Background: a robot's base housing, which holds the vertical joint's drive and carries the shoulder on its side. Distances start where the two axes cross; "front" is down.

- Reducer: 155 mm flange seated 33 mm in front, with a 132 x 3 mm pilot behind it; 16 M6 on a 143 mm circle, 11 mm engaged. The housing ends at 95 mm.
- Stator 130 x 25 mm, its rear at 2.5 mm behind. Its leads go to the rear through a 10 mm hole, 57 mm off the axis.
- Bearing, 52 mm outside, from 8.6 to 15.6 mm behind.
- Brake, 100 mm across, 18 mm behind; three M5 on 88 mm. Beside it a heat bridge: two M4, 110 mm apart, 20 mm off the axis.
- Cover, 170 mm across, on a 20° seam 56 mm behind. Four lugs centre it inside the housing's 156 mm wall, with 0.3 mm of play.
- Side spigot, 151.9 mm, entering 20 mm from a mouth at 107 mm; 16 radial M6, 11 mm in, and a 4 mm clocking pin.
- Wires pass from the side to the rear; one M5 hose clip outside.
- Side torque 1,140 N m at peak. IP54. 500 a year.

The drive needs concentric seats and the wires need a room around them, so this is a sand casting in A356-T6. One core forms the space behind the motor, a 7 mm gap round the stator's cup, and the way into the side branch. At 500 a year a pattern and core box pay; a die with slides for that room would not.

The seats of the reducer, stator and bearing all open toward the front, so they are bored in one chucking: 155.5, 132, 130.1 and 52 mm. A second chucking, trued to the 52 mm bore, turns what opens to the rear: the brake's recess, and the 156 mm wall as far in as 30 mm behind, since a cored wall would not hold the cover's 0.3 mm. The stator's bore has 0.1 mm for adhesive and a shoulder to stop against. The wall round it is 6 mm, and the outer wall is 7 mm. The reducer's threads enter a 19 mm thick web.

The side socket is 152 mm with a 5.5 mm wall, turned down to 163 mm outside so a band can cover the screws. At 1,140 N m each screw takes 1,140 / (16 x 0.076) = 940 N. A recess 1.5 mm deep centres the brake.

CAD program (CadQuery, mm):

```python
"""Base housing. The origin is where the vertical axis (J1) and the side branch's axis (J2) cross; z points down, to the front."""

import math
import cadquery as cq

SHOULDER_HEIGHT = 230  # mounting face to J2
SHOULDER_OFFSET = 204  # J1 to the upper arm's plane
BOND = 0.1  # play of a bonded seat
LEAD_IN = 0.5
RUNNING_GAP = 2
HEAD_SINK = 0.4  # countersunk heads under a round rim
PITCH = {3: 0.5, 4: 0.7, 5: 0.8, 6: 1, 8: 1.25, 10: 1.5}
TAP_DRILL = {3: 2.5, 4: 3.3, 5: 4.2, 6: 5, 8: 6.8, 10: 8.5}
CLEARANCE = {3: 3.4, 4: 4.5, 5: 5.5, 6: 6.6, 8: 9, 10: 11}
SUNK_HEAD = 2.24  # ISO 10642, in diameters
KEY = 4
KEY_AT = 7
KEY_NOTCH = (KEY + 0.1, KEY_AT + KEY / 2 + 0.5)  # width and depth

# A link's mouth: the next spigot goes in, clocked by a pin, and is held by radial countersunk screws under a band.
socket_od = 166
socket_rim = 163  # under the band
socket_bore = 152
socket_depth = 20
socket_edge = 11  # from the mouth to the screws
socket_screw = 6
socket_count = 16

od = 170  # housing
wall = 7
front = 95  # z of the housing's front face
slant = -56  # z at which the cover's seam crosses the axis
crown = -100  # z of the cover's face
gear_length = 73
gear_sunk = 7  # how far the reducer's output reaches into the output flange
gear_body = 132
gear_flange = (155, 49)  # diameter of the ring gear and the output bearing, and the length that the screws go through
gear_screws = (143, 16, 6, 60)  # circle, count, thread, length
motor = (130, 25, 6.5, 102)  # stator diameter, stack, end winding, stator bore
bearing = (40, 52, 7)  # of the rotor's tail: bore, outside, width
brake_diameter = 100
brake_screws = (88, 5)  # circle, thread
lead_hole = 10

GEAR_COVER = 3  # the reducer's back cover, which is its pilot in the housing
LEDGE = 3.5  # floor of a socket
BRAKE_PILOT = 1.5  # depth of the recess that centres the brake
BRIDGE_LEG = 12
BRIDGE_Y = 20
CROTCH_RADIUS = 3
COVER_SLANT = 20
HOSE_CLIP_HEIGHT = 226
HOSE_CLIP_TURN = 195

branch = SHOULDER_OFFSET - front - RUNNING_GAP
lip = front + RUNNING_GAP / 2  # the output flange's back
face = lip + gear_sunk  # the reducer's output face
gear_back = face - gear_length
seat = gear_back + GEAR_COVER  # the ring gear's back and the cup's rim
stack_front = gear_back - 1 - motor[2]
stack_back = stack_front - motor[1]
cup = motor[0] / 2 + max(wall - 1, 4.5)  # outer radius of the wall round the stator
wall_front = stack_back - motor[2] - 1
wall_back = wall_front - bearing[2] - 1
pad, pad_face = cup - 1.5, wall_back - BRAKE_PILOT  # radius and z of the faced ring round the brake
lead_radius = (motor[0] + motor[3]) / 4 - 0.5


def polar(radius, angle, z=0.0):
    return radius * math.cos(math.radians(angle)), radius * math.sin(math.radians(angle)), z


back_plane = cq.Plane(origin=(0, 0, crown), xDir=(-1, 0, 0), normal=(0, 0, 1))
branch_plane = cq.Plane(origin=(0, 0, 0), xDir=(0, 0, 1), normal=(1, 0, 0))
on_floor = (True, True, False)

skin = (
    cq.Workplane(back_plane)
    .cylinder(front - crown, od / 2, centered=on_floor)
    .union(cq.Workplane(branch_plane).cylinder(branch, socket_od / 2, centered=on_floor))
    .edges("%BSPLINE")
    .fillet(CROTCH_RADIUS)
)

# The slanted seam; its normal points into the cover.
normal = (-math.sin(math.radians(COVER_SLANT)), 0, -math.cos(math.radians(COVER_SLANT)))
cover_plane = cq.Plane(origin=(0, 0, slant), xDir=(-normal[2], 0, normal[0]), normal=normal)
part = skin.cut(cq.Workplane(cover_plane).rect(500, 500).extrude(150))

# The cored room behind and round the motor's cup, and the cable way from the side branch into it.
circle, count, size, length = gear_screws
# A blind thread with two pitches to spare under the screw, and two more drilled.
thread = math.ceil(length - gear_flange[1] + 2 * PITCH[size])
depth = thread + 2 * PITCH[size]
web = seat - math.ceil(depth) - 4
kept = (
    cq.Workplane("XZ")
    .moveTo(0, front)
    .lineTo(od / 2 - 1, front)
    .lineTo(od / 2 - 1, web + 2)
    .tangentArcPoint((od / 2 - 3, web), relative=False)
    .lineTo(cup + 2, web)
    .tangentArcPoint((cup, web - 2), relative=False)
    .lineTo(cup, wall_back + 1)
    .tangentArcPoint((cup - 1, wall_back), relative=False)
    .lineTo(pad, wall_back)
    .lineTo(pad, pad_face)
    .lineTo(0, pad_face)
    .close()
    .revolve(360, (0, 0, 0), (0, 1, 0))
    .rotate((0, 0, 0), (0, 0, 1), 180)
)
room = (
    cq.Workplane(back_plane)
    .cylinder(web - crown, od / 2 - wall, centered=on_floor)
    .union(cq.Workplane(branch_plane).cylinder(branch, socket_bore / 2 - LEDGE, centered=on_floor))
    .cut(kept)
)
part = part.cut(room)

# From the front: the reducer's recess and pilot, the stator's seat and shoulder, the rear bearing's bore.
recess, stator = gear_flange[0] / 2 + 0.25, (motor[0] + BOND) / 2
seats = (
    cq.Workplane("XZ")
    .polyline([
        (0, front), (recess, front), (recess, seat),
        (gear_body / 2 + LEAD_IN, seat), (gear_body / 2, seat - LEAD_IN), (gear_body / 2, gear_back - 1),
        (stator, gear_back - 1), (stator, stack_back), (motor[0] / 2 - 1, stack_back), (motor[0] / 2 - 1, wall_front),
        (bearing[1] / 2, wall_front), (bearing[1] / 2, wall_back), (0, wall_back),
    ])
    .close()
    .revolve(360, (0, 0, 0), (0, 1, 0))
)
brake_recess = cq.Workplane("XY", origin=(0, 0, wall_back)).circle(brake_diameter / 2).extrude(-BRAKE_PILOT)
part = part.cut(seats).cut(brake_recess)

# Socket of the side branch
mouth = cq.Workplane("XZ", origin=(branch, 0, 0))
bore = (
    mouth.polyline([
        (0, 0), (0, socket_bore / 2 + LEAD_IN / 2), (-LEAD_IN / 2, socket_bore / 2),
        (-socket_depth, socket_bore / 2), (-socket_depth, 0),
    ])
    .close()
    .revolve(360, (0, 0, 0), (1, 0, 0))
)
band = (
    mouth.polyline([
        (-socket_depth, socket_rim / 2), (-socket_depth, socket_od / 2 + 5),
        (0, socket_od / 2 + 5), (0, socket_rim / 2),
    ])
    .close()
    .revolve(360, (0, 0, 0), (1, 0, 0))
)
key_notch = (
    cq.Workplane("XY")
    .box(KEY_NOTCH[1], KEY_NOTCH[0], socket_od, centered=(False, True, False))
    .translate((branch - KEY_NOTCH[1], 0, socket_bore / 2 - 1))
)
part = part.cut(bore).cut(band).cut(key_notch)

# Countersunk holes; the cone runs on 1 mm past the rim
head = (SUNK_HEAD * socket_screw + 2 * HEAD_SINK) / 2
shank = CLEARANCE[socket_screw] / 2
through = (socket_rim - socket_bore) / 2 + 0.5
socket_hole = (
    cq.Workplane("XZ", origin=(branch - socket_edge, 0, socket_rim / 2))
    .polyline([(0, 1), (head + 1, 1), (shank, shank - head), (shank, -through), (0, -through)])
    .close()
    .revolve(360, (0, 0, 0), (0, 1, 0))
)
for k in range(socket_count):
    part = part.cut(socket_hole.rotate((0, 0, 0), (1, 0, 0), (k + 0.5) * 360 / socket_count))

# Blind threads for the reducer, ending in the drill's point
core = TAP_DRILL[size]
gear_hole = (
    cq.Workplane("XZ", origin=(circle / 2, 0, seat))
    .polyline([
        (0, 0), (size / 2, 0), (size / 2, -thread), (core / 2, -thread),
        (core / 2, -depth), (0, -depth - 0.3 * core),
    ])
    .close()
    .revolve(360, (0, 0, 0), (0, 1, 0))
)
for k in range(count):
    part = part.cut(gear_hole.rotate((0, 0, 0), (0, 0, 1), (k + 0.5) * 360 / count))

# Rear wall: brake screws, heat bridge and the motor's leads
brake_holes = (
    cq.Workplane("XY", origin=(0, 0, wall_back))
    .polarArray(brake_screws[0] / 2, 0, 360, 3)
    .circle(brake_screws[1] / 2)
    .extrude(wall_front - wall_back)
)
bridge_legs = [(side * (brake_diameter / 2 - 1 + BRIDGE_LEG / 2), BRIDGE_Y) for side in (-1, 1)]
rear = cq.Workplane("XY", origin=(0, 0, pad_face))
bridge_holes = rear.pushPoints(bridge_legs).circle(4 / 2).extrude(wall_front - pad_face)
lead_way = rear.pushPoints([(0, lead_radius - 0.5)]).circle(lead_hole / 2).extrude(wall_front - pad_face)
part = part.cut(brake_holes).cut(bridge_holes).cut(lead_way)

hose_clip_plane = cq.Plane(
    origin=polar(od / 2, 90 - HOSE_CLIP_TURN, SHOULDER_HEIGHT - HOSE_CLIP_HEIGHT),
    xDir=(0, 0, 1),
    normal=polar(-1, 90 - HOSE_CLIP_TURN),
)
part = part.cut(cq.Workplane(hose_clip_plane).circle(5 / 2).extrude(wall + 0.5))

result = part
```
